Two plunger switches tell a charging post's controller that its door is open. Each needs a bracket on the back of the door frame's left side, in the dry room; both brackets are the same, so we need 4,000 a year.

Measure from the doorway's left edge toward the middle of the post. The frame's back is parallel to the shut door and flat from 1.5 to 17 mm; the frame ends at 20 mm. Two M4 studs stand on it at 10 mm, one 9 mm above and one 9 mm below the switch's centre line. Each has a weld collar 5.5 mm across at its foot, and takes a flanged nut.

The plunger's axis is at 30 mm, square to the door. The switch has an M10 x 0.75 bush with a nut 13 mm across flats on the door side, and a case 14 x 20 mm behind. The door pushes the plunger inward with 3 N. A chassis goes in before the brackets and must still slide past them to come out, so nothing may reach beyond 40 mm.

The frame's back is already parallel to the door, so a flat plate holds the plunger square to it and no fold is needed. The plate is 37.5 x 32 mm, laser cut from 1.5 mm galvanised sheet and tumbled to take off the burrs. In the dry room the zinc is protection enough, which saves a coating step.

It starts 1.5 mm from the doorway's edge, where the frame's bend ends and its flat begins. It stops at 39 mm, inside the limit that the chassis sets. The corners have 3 mm radii.

Two 6.5 mm holes, 18 mm apart, clear the studs' weld collars, so the plate lies flat. The switch's hole is 10.3 mm, 0.15 mm clear all round its bush, and its nut stays 2.5 mm from the frame.

The door's push tries to pull the plate off the frame, with 20 mm of lever to the studs. Across their holes 19 mm of the width remains: 3 x 20 / (19 x 1.5² / 6) = 8 MPa.

CAD program (build123d, mm):

```python
"""Switch bracket."""

from build123d import *

SHEET = 1.5  # the plate's thickness; the frame's flat begins as far from the doorway's edge
FRAME_LAND = 20
BRACKET_W, BRACKET_X, BRACKET_PITCH = 32, 39, 18  # X: its end, from the doorway's edge
TAMPER_X = 30
TAMPER_BUSH = (10, 6)
STUD_HOLE = 6.5  # clears an M4 weld stud's flange


def outline(corners, radius=0):
    with BuildSketch() as shape:
        Polygon(*corners, align=None)
        if radius:
            fillet(shape.vertices(), radius)
    return shape.sketch


def oblong(xs, ys, radius=0):
    return outline([(xs[0], ys[0]), (xs[1], ys[0]), (xs[1], ys[1]), (xs[0], ys[1])], radius)


with BuildPart() as bracket:
    extrude(oblong((SHEET, BRACKET_X), (-BRACKET_W / 2, BRACKET_W / 2), 3), -SHEET)
    with Locations((FRAME_LAND / 2, 0)), GridLocations(0, BRACKET_PITCH, 1, 2):
        Hole(STUD_HOLE / 2)
    with Locations((TAMPER_X, 0)):
        Hole(TAMPER_BUSH[0] / 2 + 0.15)

result = bracket.part
```
